We need the third-shaft gear for the wheel and side-brush drives of a floor robot. It turns on a fixed 2 mm steel pin between two case faces 8.6 mm apart. Heights below start at the motor-side face.

- Driven by: acetal pinion, module 0.6, 12 teeth, shifted +0.3 module, 18 mm away, height 0.15 to 4.95. Step down 4:1.
- Drives: acetal gears of module 0.8, shifted −0.3, from height 4.05. Either 48 teeth at 24 mm, up to 8.25, or 30 teeth at 16.8 mm, up to 8.15.
- Keep clear of: a wheel of 11.3 mm radius on the driving shaft, above 4.95; a shoulder 3.5 mm in diameter on the 30-tooth gear's axis, below 4.05.

Backlash is 0.2 module in each mesh. The worst output torque is 0.8 N m on the 48-tooth gear, 0.2 N m in normal running, at 80 rpm. The cases are greased and closed. One design for both drives, 1.2 million a year.

The two meshes fix the teeth: 48 of module 0.6 below, 12 of module 0.8 above, shifted opposite to their partners.

Both partners are acetal, so this gear is PA6; unlike plastics wear each other less. It is injection moulded in one piece, through three gates evenly spaced in the cored ring, where their stubs lie sunk and away from the thrust face. A single gate on the rim would leave the teeth out of round.

The small teeth carry 0.8 N m / 19.2 mm = 42 N at the peak. At their roots that is about 42/(4.2 × 0.8 × 0.3) = 42 MPa, and a quarter of it in normal running. Stalls should therefore be brief. That sum is for rounded roots. Sharp ones can double the stress to over 80 MPa, and moist PA6 yields at about 45 MPa, so the small teeth have root radii of 0.2 mm. The partners' tips stay 0.24 mm above the root, so they clear these.

The large wheel is 3.1 mm wide and ends below the neighbouring wheel. Its 14.8 mm outside radius passes the 3.5 mm shoulder by about 0.25 mm. A ring 0.8 mm deep is cored out between hub and rim to even the wall. A 5 mm collar, 0.3 mm high, takes the thrust and keeps the rim off the case. Total length is 8.3 mm, leaving 0.3 mm of float. The bore is 2.15 mm.

CAD program (FreeCAD, mm):

```python
"""Second gear. z = 0 is the motor's mounting face, 1.85 below the case face from which the brief measures; the gear is drawn in the middle of its float."""

import math
import FreeCAD as App
import Part
from FreeCAD import Vector

BACKLASH, SHIFT = 0.2, 0.3  # in modules
FIRST, SECOND = (0.5, 11, 44), (0.6, 12, 48)  # module, pinion, wheel
WHEEL_STAGES = [FIRST, SECOND, (0.8, 12, 48)]  # 64 : 1
CASE_DEPTH = 12.5
GEAR_LOW, GEAR_STEP, GEAR_HIGH = 2, 5.4, 10.3
GEAR_BORE = 2.15
TOOTH_ROOT = 0.2  # radius at the roots of the small teeth, which bear the stalls


def polar(r, angle, z):
    return Vector(r * math.cos(angle), r * math.sin(angle), z)


def disc(d, start, end):
    return Part.makeCylinder(d / 2, end - start, Vector(0, 0, start))


def teeth(module, count, shift, start, end, root_r=0):
    """An involute spur gear of 20 degrees, with one tooth on +x; root_r: the radius of its root corners."""
    pressure = math.radians(20)
    pitch = module * count / 2
    base, root, tip = pitch * math.cos(pressure), pitch - module * (1.25 - shift), pitch + module * (0.95 + shift)
    thickness = module * (math.pi / 2 + 2 * shift * math.tan(pressure)) - BACKLASH * module / 2

    def involute(r):
        return math.tan(math.acos(base / r)) - math.acos(base / r)

    def half(r):
        return thickness / (2 * pitch) + involute(pitch) - involute(r)

    foot = max(root, base + 0.01)
    middle = (foot + tip) / 2
    flank = [(root, half(foot)), (middle, half(middle)), (tip, half(tip))]

    spots = []
    for k in range(count):
        turn = 2 * math.pi * k / count
        spots.append([polar(r, turn - a, start) for r, a in flank] + [polar(r, turn + a, start) for r, a in flank[::-1]])

    edges = []
    for k, p in enumerate(spots):
        following = spots[(k + 1) % count]
        edges += [
            Part.Arc(p[0], p[1], p[2]).toShape(),
            Part.LineSegment(p[2], p[3]).toShape(),
            Part.Arc(p[3], p[4], p[5]).toShape(),
            Part.LineSegment(p[5], following[0]).toShape(),
        ]
    gear = Part.Face(Part.Wire(edges)).extrude(Vector(0, 0, end - start))

    if root_r:
        corners = []
        for e in gear.Edges:
            c = e.CenterOfMass
            if abs(math.hypot(c.x, c.y) - root) < 1e-4 and abs(c.z - (start + end) / 2) < 1e-4:
                corners.append(e)
        gear = gear.makeFillet(root_r, corners)
    return gear


def lightened(gear_r, hub_r, face):
    """The ring that is cored out of a gear between its hub and its rim."""
    depth = 0.8
    inset = depth * math.tan(math.radians(10))
    outer = Part.makeCone(gear_r, gear_r - inset, depth, Vector(0, 0, face))
    inner = Part.makeCone(hub_r, hub_r + inset, depth, Vector(0, 0, face))
    return outer.cut(inner)


def make_second_gear():
    gear = teeth(SECOND[0], SECOND[2], -SHIFT, GEAR_LOW + 0.3, GEAR_STEP)
    gear = gear.cut(lightened(11.5, 3, GEAR_LOW + 0.3))
    gear = gear.fuse(teeth(*WHEEL_STAGES[2][:2], SHIFT, GEAR_STEP, GEAR_HIGH, TOOTH_ROOT))
    gear = gear.fuse(disc(5, GEAR_LOW, GEAR_LOW + 0.3))
    gear = gear.cut(disc(GEAR_BORE, 0, CASE_DEPTH))
    return gear.removeSplitter()


result = make_second_gear()
Part.show(result)
```
